Cables reach a moving gantry through a drag chain that lies on the bench beside the frame. This part holds the chain's fixed end. Measure from the chain's last pivot towards the front, outwards from the side beam's outer face, and up from the bench.

The chain's end bracket is 58 mm wide, centred 53 mm out. It has two M3 screws 22 mm ahead of the pivot, 10 mm either side of its centre. Its pivot is 10.5 mm above its sole, and the links are 20 mm high and must clear the bench. The beam's underside is at 20 mm, with a T-slot at 30 mm. A bar under the gantry's belt drive travels past, from 6.7 mm out and 27 mm up. The part also carries a clip for the mains cord (M3, 90 mm ahead, 28 mm out) and the frame's M4 earth stud. Allow 50 N of pull along the beam. 200 a year.

One face has to lie on the bench and another against the beam, so this is a length of angle: 80 x 40 x 3 mm 6063-T6, sawn to 105 mm and drilled. No bending or tooling is needed.

The 3 mm floor puts the pivot at 13.5 mm, and the links then clear the bench by 3.5 mm. The 40 mm leg reaches past the slot at 30 mm, where two M4 screws hold it 80 mm apart. They must have button heads: these are 2.2 mm high, end 5.2 mm out and clear the gantry's bar by 1.5 mm, while 4 mm cap heads would strike it. A 50 N pull at 53 mm from the beam loads them with a couple of only 50 x 53 / 80 = 33 N.

The chain bracket and cord clip screw into M3 threads in the floor, so no nuts are needed against the bench. The earth hole is in the leg at 11 mm height. That is below the beam, where there is room behind the leg for the stud's head.

The part in FreeCAD (millimetres):

```python
"""Y chain anchor. Its short leg is screwed to the right side beam; x runs toward the front from the middle of its length, which is 58.5 ahead of the chain's last pivot."""

import FreeCAD as App
import Part
from FreeCAD import Vector

X = Vector(1, 0, 0)
Y = Vector(0, 1, 0)
Z = Vector(0, 0, 1)
CLEARANCE = {3: 3.4, 4: 4.5, 5: 5.5}
GRID = 20
SIDE_X = 712  # middle of a side beam
SIDE_FACE = SIDE_X + GRID / 2
SLOT_Z = [GRID / 2 + k * GRID for k in range(4)]  # heights of the frame's slots and core holes
CHAIN_OVERHANG = 6  # of an end's pivot beyond the part that carries it
CHAIN_HOLES = [(-22, s * 10) for s in (-1, 1)]  # from an end's pivot
LANES = {"y": {"earth": -21.5, "router": -15, "z": -7, "x": 1, "left y": 9, "right y": 17},  # where the cables lie across each chain
         "x": {"x": -10.5, "z": -2.5, "router": 5.5, "earth": 12}}
TRAY_T = 3
Y_CHAIN_X = 775
Y_CHAIN_FIXED = 630
ANCHOR_L, ANCHOR_W, ANCHOR_H = 105, 80, 40  # the angle that holds its fixed end to the side beam
ANCHOR_Y = Y_CHAIN_FIXED - CHAIN_OVERHANG - ANCHOR_L / 2
ANCHOR_SCREWS = (-40, 40)
CLIP_Y = 540
CLIP_REACH = 10
CLIP_X = Y_CHAIN_X + LANES["y"]["router"]
EARTH_Y, EARTH_Z = 542, 11  # the base's earth stud


def on(points, z):
    return [Vector(x, y, z) for x, y in points]


def drilled(shape, places, z_dir, d, depth):
    """The shape with holes that start at the places and go down against z_dir."""
    return shape.cut([Part.makeCylinder(d / 2, depth, p, z_dir * -1) for p in places])


def angle(width, height, wall, length):
    points = [(0, 0), (width, 0), (width, wall), (wall, wall), (wall, height), (0, height), (0, 0)]
    profile = Part.makePolygon([Vector(-length / 2, y, z) for y, z in points])
    return Part.Face(profile).extrude(X * length)


ANCHOR_CHAIN_HOLES = [(ANCHOR_Y - Y_CHAIN_FIXED - x, Y_CHAIN_X - SIDE_FACE + y) for x, y in CHAIN_HOLES]
ANCHOR_CLIP_HOLE = (ANCHOR_Y - CLIP_Y, CLIP_X - CLIP_REACH - SIDE_FACE)
ANCHOR_WALL_HOLES = [(x, SLOT_Z[1]) for x in ANCHOR_SCREWS] + [(ANCHOR_Y - EARTH_Y, EARTH_Z)]

anchor = angle(ANCHOR_W, ANCHOR_H, TRAY_T, ANCHOR_L)
anchor = drilled(anchor, [Vector(x, TRAY_T, z) for x, z in ANCHOR_WALL_HOLES], Y, CLEARANCE[4], TRAY_T)
anchor = drilled(anchor, on(ANCHOR_CHAIN_HOLES + [ANCHOR_CLIP_HOLE], TRAY_T), Z, 3, TRAY_T)

result = anchor
Part.show(result)
```
